Under the platform of a finger-worn lift hangs a part that feeds air to two pouches, carries their pull and ends the stroke.

Origin: middle of the platform's underside, z up, at mid-position. From there the platform rises 2 mm and falls 9 mm.
- The pouches are one cloth strip along x. Its lower face is at z = −3.3; it leaves at 13° below level at the bottom of the stroke, where it pulls with up to 140 N a side, and at up to 34° higher up, where it pulls less. A duct, 1.8 mm thick, bulges along its middle down to z = −3.9, and the air port, 0.9 mm, is there at x = y = 0.
- Platform pillars, 3.2 mm thick, end at z = −3.7, y = ±5, and take 1.4 mm screws.
- Two fixed posts, 3.2 mm thick with 0.3 mm chamfers on top, at (3.4, 5.75) and (−3.4, −5.75), meet this part's face at z = −5.8 at the bottom: 50 N.
- A fixed 1.4 mm pin between the posts, at z = −16.4, stops the rise: 70 N.
- Below the pin a fixed well, 3.8 × 5.4 mm and turned to face the pin, leaves room down to z = −30.4.
- A spring hooks on at (−0.9, 8.8, −5.3).
- An air barb with a 1.3 mm shank enters on the −y side.

We build 30 a year.

Crown, air passage, stop and spring bar in one piece call for printing, and resin is airtight where sintered nylon may leak. The 0.9 mm passage drops from the port, goes round one screw and ends in a boss for the barb.

The block is 5.8 × 14.6 mm. Its shoulders are rounded and its flanks fall at 45°, steeper than the cloth ever does, so the strip touches only the crown. A groove makes room for the duct. At 13° the strip pulls down with 2 × 140 × sin 13° = 63 N, or 32 N a screw.

The posts meet the underside over about 1.4 mm² each: 36 MPa if one takes all 50 N.

For the top stop a hanger, 2.8 × 4.4 mm, reaches down between the posts, turned to face the pin. Its slot is 2 mm wide and 12.7 mm long: 11 mm of travel, the pin, and 0.3 mm spare. The walls beside it carry 70 N at about 12 MPa. The two screws carry these 70 N too: 35 N each, besides the strip's pull there, and so more than at the bottom.

CAD program (CadQuery, mm):

```python
"""Manifold. The crown that carries the pouches, the passage from the inlet to their port, the hanger of the top stop and the spring's bar. Z = 0 is the platform's underside.
The pouches end at the knees of folding legs that carry the platform. The sizes of the legs' links, plates, folds and knee seats serve only to find the pouches' slope and PLATFORM_Z.
Heights worked out from BASE_TOP have their zero PLATFORM_Z below the platform's underside."""

from math import asin, atan2, cos, degrees, radians, sin, tan
import cadquery as cq

SMALL_D = 1.4
SMALL_CLEAR_D = 1.6
FIT = 0.3
PLATE_T, FILM_T, OUTER_T = 0.4, 0.05, 0.8  # the upper links have a thicker outer plate
STACK = 2 * PLATE_T + FILM_T
LINK = 14.7
FOLD_X = 12.5  # base and top folds from the centre
POSE = 55
SEAT_T = 1.4
GROOVE_R = 0.75
GROOVE_WALL = 0.45
NOSE_R = 1
CHANNEL_H = 0.65
BASE_TOP = 33.5
RISE, DROP = 2, 9
POST_X = 3.4
POST_Y = 5.75
PIN_D = SMALL_D
PIN_DOWN = 1.6
HANGER_T, HANGER_WALL, SLOT_W = 2.8, 1.2, 2  # the slot also catches a hard sideways swipe
HANGER_FOOT, HANGER_R, HANGER_ROOT_R, HANGER_NOSE = 2, 0.9, 0.5, 0.6  # the wall under the slot, which strikes the pin; corners, root and lead-in
SPRING_X = -0.9
SPRING_HIGH_Y = 8.8
BAR_D = 1
FORK_W = 4.6
CLOTH_T, SEAM_W = 0.3, 2.5  # the seal along each edge
ROOM_AT = 1.2
SEAM_DOWN, CROWN_FLAT, CROWN_R, DUCT_D = 3, 1.5, 2, 1.2  # the seam over the crown, from the platform's underside and centre; the duct between the rooms
MANIFOLD_L, MANIFOLD_W, MANIFOLD_H, MANIFOLD_PITCH = 5.8, 14.6, 5.8, 10
PILLAR_D, PILLAR_SEAT, GLUE_PLAY = 3.2, 0.4, 0.1  # two pillars of the platform pass through the strip and seat in the manifold
PASSAGE_D, PASSAGE_X, PASSAGE_DOWN = 0.9, 1.9, 4.7  # it goes round the screw at y = -5
INLET_Y, INLET_TURN, INLET_TILT, INLET_L, INLET_D = -6.9, -130, 10, 3, 2.8
SHANK_D = 1.3
SHANK_L = 2.5
BASE_FOLD_Z = BASE_TOP + STACK / 2
KNEE_X, KNEE_Z = FOLD_X + LINK * cos(radians(POSE)), BASE_FOLD_Z + LINK * sin(radians(POSE))
TOP_FOLD_Z = 2 * KNEE_Z - BASE_FOLD_Z
PLATFORM_Z = TOP_FOLD_Z + STACK / 2
POST_TOP = PLATFORM_Z - MANIFOLD_H - DROP
PIN_Z, PIN_TURN = POST_TOP - PIN_DOWN, degrees(atan2(POST_Y, POST_X))
HANGER_W, HANGER_END = SLOT_W + 2 * HANGER_WALL, PIN_Z - PIN_D / 2 - RISE - HANGER_FOOT
KNEE_LIFT = STACK / 2 + SEAT_T + FILM_T / 2  # the knee fold lies so far inside the lower link
LOWER_SLOPE = POSE - degrees(asin(KNEE_LIFT / LINK))
KNEE_TURN = LOWER_SLOPE + POSE
EAR_MID = (FILM_T + OUTER_T) / 2  # the groove's centre lies in the middle of the outer plate, and its bottom is level with the seat's face
GROOVE_ALONG = (GROOVE_R - FILM_T / 2 - EAR_MID * cos(radians(KNEE_TURN))) / sin(radians(KNEE_TURN))
GROOVE_X = EAR_MID * sin(radians(KNEE_TURN)) - GROOVE_ALONG * cos(radians(KNEE_TURN))
NOSE_X, NOSE_Z = GROOVE_X - GROOVE_R - GROOVE_WALL + NOSE_R, CHANNEL_H - SEAT_T + NOSE_R  # the centre of the seat's nose


def position(location, point=(0, 0, 0)):
    return cq.Vector((location * cq.Location(point)).toTuple()[0])


KNEE = cq.Location((KNEE_X, 0, KNEE_Z), (0, 1, 0), -LOWER_SLOPE)
SEAT = KNEE * cq.Location((0, 0, -FILM_T / 2))
TO_NOSE = position(SEAT, (NOSE_X, 0, NOSE_Z)) - cq.Vector(CROWN_FLAT, 0, PLATFORM_Z - SEAM_DOWN - CROWN_R)
WRAP_R = NOSE_R + CHANNEL_H / 2
POUCH_SLOPE = degrees(atan2(-TO_NOSE.z, TO_NOSE.x) + asin((CROWN_R + WRAP_R) / TO_NOSE.Length))
POUCH = cq.Location((CROWN_FLAT, 0, -SEAM_DOWN - CROWN_R), (0, 1, 0), POUCH_SLOPE) * cq.Location((0, 0, CROWN_R))  # its seam, from the platform's underside
INLET = (
    cq.Location((PASSAGE_X, INLET_Y, -PASSAGE_DOWN), (0, 0, 1), INLET_TURN)
    * cq.Location((0, 0, 0), (0, 1, 0), 90 + INLET_TILT)
    * cq.Location((0, 0, INLET_L))
)  # Z points out of the manifold


def duct(diameter, wing=ROOM_AT + SEAM_W):
    """It joins the two rooms, over the crown: so far down both pouches."""
    end, bend = position(POUCH, (wing, 0, 0)), position(POUCH)
    path = (
        cq.Workplane("XZ")
        .moveTo(-end.x, end.z)
        .lineTo(-bend.x, bend.z)
        .tangentArcPoint((-CROWN_FLAT, -SEAM_DOWN), relative=False)
        .lineTo(CROWN_FLAT, -SEAM_DOWN)
        .tangentArcPoint((bend.x, bend.z), relative=False)
        .lineTo(end.x, end.z)
    )
    start = cq.Plane(origin=(-end.x, 0, end.z), xDir=(0, 1, 0), normal=(end.x - bend.x, 0, bend.z - end.z))
    return cq.Workplane(start).circle(diameter / 2).sweep(path)


PILLARS, PILLAR_HOLE_D = [(0, MANIFOLD_PITCH / 2), (0, -MANIFOLD_PITCH / 2)], PILLAR_D + 2 * GLUE_PLAY

slot_end, slot_top, crown = HANGER_END + HANGER_FOOT, PIN_Z + PIN_D / 2 + DROP + FIT, -SEAM_DOWN - CLOTH_T
corners = [(0, 0, crown), (0, 0, -PASSAGE_DOWN), (PASSAGE_X, -PASSAGE_X, -PASSAGE_DOWN), (PASSAGE_X, INLET_Y, -PASSAGE_DOWN), position(INLET).toTuple()]

# the flanks fall away more steeply than the pouches ever do
flank = CROWN_FLAT + (CROWN_R - CLOTH_T) * tan(radians(45 / 2))
body = (
    cq.Workplane("XY", origin=(0, 0, -MANIFOLD_H))
    .box(MANIFOLD_L, MANIFOLD_W, MANIFOLD_H + crown, centered=(True, True, False))
    .edges("|Y and >Z")
    .chamfer(MANIFOLD_L / 2 - flank)
    .edges("|Y and >Z")
    .fillet(CROWN_R - CLOTH_T)
)

slot = (
    cq.Workplane("YZ", origin=(0, 0, (slot_end + slot_top) / 2 - PLATFORM_Z))
    .slot2D(slot_top - slot_end, SLOT_W, 90)
    .extrude(HANGER_T, both=True)
)
hanger = (
    cq.Workplane("XY", origin=(0, 0, HANGER_END - PLATFORM_Z))
    .rect(HANGER_T, HANGER_W)
    .extrude(PLATFORM_Z - MANIFOLD_H - HANGER_END)
    .edges("|Z")
    .fillet(HANGER_R)
    .faces("<Z")
    .edges()
    .chamfer(HANGER_NOSE)
    .cut(slot)
    .rotate((0, 0, 0), (0, 0, 1), PIN_TURN)
)
root = cq.selectors.BoxSelector(
    (-HANGER_W / 2 - 0.3, -HANGER_W / 2 - 0.3, -MANIFOLD_H - 0.1),
    (HANGER_W / 2 + 0.3, HANGER_W / 2 + 0.3, -MANIFOLD_H + 0.1),
    boundingbox=True,
)
body = body.union(hanger).edges(root).fillet(HANGER_ROOT_R)

spring_z = BAR_D / 2 - MANIFOLD_H
bar = (
    cq.Workplane("YZ", origin=(SPRING_X, SPRING_HIGH_Y, spring_z))
    .circle(BAR_D / 2)
    .extrude((FORK_W - BAR_D) / 2, both=True)
)
arm_l = SPRING_HIGH_Y + 2 * BAR_D - MANIFOLD_W / 2
arms = (
    cq.Workplane("XY", origin=(SPRING_X, SPRING_HIGH_Y + BAR_D - arm_l / 2, spring_z))
    .rarray(FORK_W - BAR_D / 2 - FIT, 1, 2, 1)
    .box(BAR_D / 2 + FIT, arm_l, BAR_D)
)
body = body.union(bar).union(arms)

inlet = cq.Workplane(cq.Plane(INLET)).circle(INLET_D / 2).extrude(-INLET_L)
shank = cq.Workplane(cq.Plane(INLET)).circle((SHANK_D + GLUE_PLAY) / 2).extrude(-SHANK_L)
body = body.union(inlet).cut(shank).cut(duct(DUCT_D + 2 * CLOTH_T))

line = cq.Wire.makePolygon([cq.Vector(*corner) for corner in corners]).fillet(PASSAGE_D / 2 + GLUE_PLAY)
passage = cq.Workplane("XY", origin=(0, 0, crown)).circle(PASSAGE_D / 2).sweep(line)

result = (
    body.cut(passage)
    .copyWorkplane(cq.Workplane("XY", origin=(0, 0, crown)))
    .pushPoints(PILLARS)
    .cboreHole(SMALL_CLEAR_D, PILLAR_HOLE_D, PILLAR_SEAT, MANIFOLD_H)
)
```
